Coolant must not enter a motor's encoder housing under its signal receptacle. About the receptacle's axis, its flange is 38.1 mm square and its rear shell 28.6 mm across; the flat boss below is about 39 mm wide with a 32.3 mm opening, and four M3 screws stand on a 29.36 mm square. No metal stop sets the joint's gap, the housing may reach about 95 °C, and 10,000 seals are needed each year.

Both faces are flat, so a sheet gasket is enough: 1 mm nitrile rubber, cut on a steel-rule die. It is meant to be squeezed to 0.8 mm, or by 20%. As nothing stops the flange, the screws' tightening torque has to set that.

The outside is 38.8 mm square, which covers the whole flange. The 32 mm opening clears the rear shell by 1.7 mm all round. At its narrowest, the clamped band of rubber is (38.1 − 32.3)/2 = 2.9 mm wide. Holes of 3.2 mm pass the screws, with about 3 mm of rubber left between each hole and the opening.

The model, in CadQuery:

```python
"""Signal gasket."""

import cadquery as cq

GASKET_T = 1
GASKET_PLAY = 0.2
SIGNAL_SHELL = (38.1, 29.36, 31.75, 27.4, 28.6)  # MS3102A20, 1 1/4-18 UNEF
SIGNAL_GASKET = (38.8, 32)


def corners(x, y):
    return [(x, y), (-x, y), (-x, -y), (x, -y)]


SIGNAL_HOLES = corners(SIGNAL_SHELL[1] / 2, SIGNAL_SHELL[1] / 2)
sizes = SIGNAL_GASKET
holes = SIGNAL_HOLES
filling = 3
middle = (0, 0)

outside, opening = sizes
sheet = (
    cq.Workplane("XY")
    .box(outside, outside, GASKET_T, centered=(True, True, False))
    .edges("|Z")
    .fillet(3)
    .faces(">Z")
    .workplane(origin=(0, 0, 0))
    .pushPoints([middle])
    .hole(opening)
    .pushPoints(holes)
    .hole(filling + GASKET_PLAY)
)

result = sheet
```
